Each digit of an air-driven glove has a quarter-turn shut-off valve; this is its housing. Datum: air passage meets plug axis, z toward the handle.

Silicone tubes, 3 mm bore and 6 mm outside, push on from both sides along x; 2.1 mm must stay clear. The plug's stem is 5 mm across at z = 0 and widens upward at 0.6° a side. From z = 4.3 up it has a 6.4 mm collar with a lug 30° wide that reaches a radius of 4.5 mm. The handle's underside lies at z = 6.35, and a retaining cap turns at z = -5.15.

A rubber sleeve round the stem stands on z = -3.2 and needs a 6.6 mm seat at z = 0, tapered alike. Its 1.2 mm rib on the -y side reaches a radius of 3.7 mm and must stop it turning.

The plug turns 90° between firm stops: its lug is centred on +y when the valve is open, and on -x when it is shut. Air: +110 to -60 kPa. Make 100,000 a year.

Acetal suits a housing in which a plug rubs, and it moulds small details cleanly. The body is a round of 9.4 mm, from z = -5 to 6.2, which leaves 0.15 mm under the handle and over the cap.

A conical core forms the sleeve's seat, so no parting line crosses the sealing face. The wall round it is 1.4 mm at the passage. Below the seat, a floor 1.8 mm thick has a 5.2 mm bore that guides the stem.

Each hose barb is 6 mm long, with a 3.9 mm stem and a 4.4 mm crest to stretch the 3 mm tube. A pin from each side forms the 2.1 mm passage, slightly wider toward the ends for draft.

The rim is cut away over 120° above z = 4. The 30° lug therefore travels 90° and meets a solid wall at both ends. A groove 1.3 mm wide takes the sleeve's rib.

The model, in CadQuery:

```python
"""Valve body."""

import math
import cadquery as cq

TUBE_BORE = 3
BARB_L = 6
BARB_GRIP = 0.9
BARB_CREST = 1.4
PASSAGE = 2.1
VALVE_D, VALVE_H, STOP_H = 9.4, 10, 1.2
SEAT_D, SEAT_FLOOR, SEAT_Z, PLUG_D, PLUG_TAPER, PLUG_PLAY = 6.6, -3.2, 4, 5, 0.6, 0.15
SEAL_KEY = (1.2, 0.5)


def turned(profile, plane="XY"):
    """A body of revolution from (along, radius) points."""
    return cq.Workplane(plane).polyline(profile).close().revolve(360, (0, 0, 0), (1, 0, 0))


def barb(root, bore=TUBE_BORE, start=0.0):
    """A hose barb along x, from its root to its tip."""
    stem, crest, tip = (bore + BARB_GRIP) / 2, (bore + BARB_CREST) / 2, root + BARB_L
    return turned([(start, 0), (start, stem), (tip - 3, stem), (tip - 3, crest), (tip, stem - 0.1), (tip, 0)])


def valve_cone(diameter, low, high):
    """A drafted round of the valve; it has that diameter on the passage's axis."""
    radius = lambda z: diameter / 2 + z * math.tan(math.radians(PLUG_TAPER))
    return turned([(low, 0), (low, radius(low)), (high, radius(high)), (high, 0)], "ZX")


def sector(inner, outer, start, angle, low, high):
    return (
        cq.Workplane("XZ")
        .moveTo(inner, low)
        .rect(outer - inner, high - low, centered=False)
        .revolve(angle, (0, 0, 0), (0, 1, 0))
        .rotate((0, 0, 0), (0, 0, 1), start)
    )


def valve_passage(reach, bore=PASSAGE):
    return turned([(-reach, 0), (-reach, bore / 2 + reach * 0.01), (0, bore / 2), (reach, bore / 2 + reach * 0.01), (reach, 0)])


def seal_key(top, grow=0.0):
    """The rib that keeps the seal's holes in line with the ports."""
    width, depth = SEAL_KEY[0] + grow, 2 * SEAL_KEY[1] - 0.2 + grow
    height = top - SEAT_FLOOR
    flare = 2 * height * math.tan(math.radians(PLUG_TAPER))
    return (
        cq.Workplane("XY", origin=(0, -SEAT_D / 2, SEAT_FLOOR))
        .rect(width, depth)
        .workplane(offset=height)
        .rect(width + flare, depth + flare)
        .loft()
    )


top, outer = VALVE_H / 2 + STOP_H, VALVE_D / 2
body = (
    turned([(-VALVE_H / 2, 0), (-VALVE_H / 2, outer - 0.1), (0, outer), (top, outer - 0.07), (top, 0)], "ZX")
    .union(barb(outer))
    .union(barb(outer).rotate((0, 0, 0), (0, 0, 1), 180))
    .cut(sector(1, outer + 1, 75, 120, SEAT_Z, top))  # the quarter turn that the plug's lug runs in
    .cut(valve_cone(SEAT_D, SEAT_FLOOR, top))
    .cut(valve_cone(PLUG_D + 2 * PLUG_PLAY, -VALVE_H / 2, 0))
    .cut(seal_key(top, 0.1))
    .cut(valve_passage(outer + BARB_L))
)

result = body
```
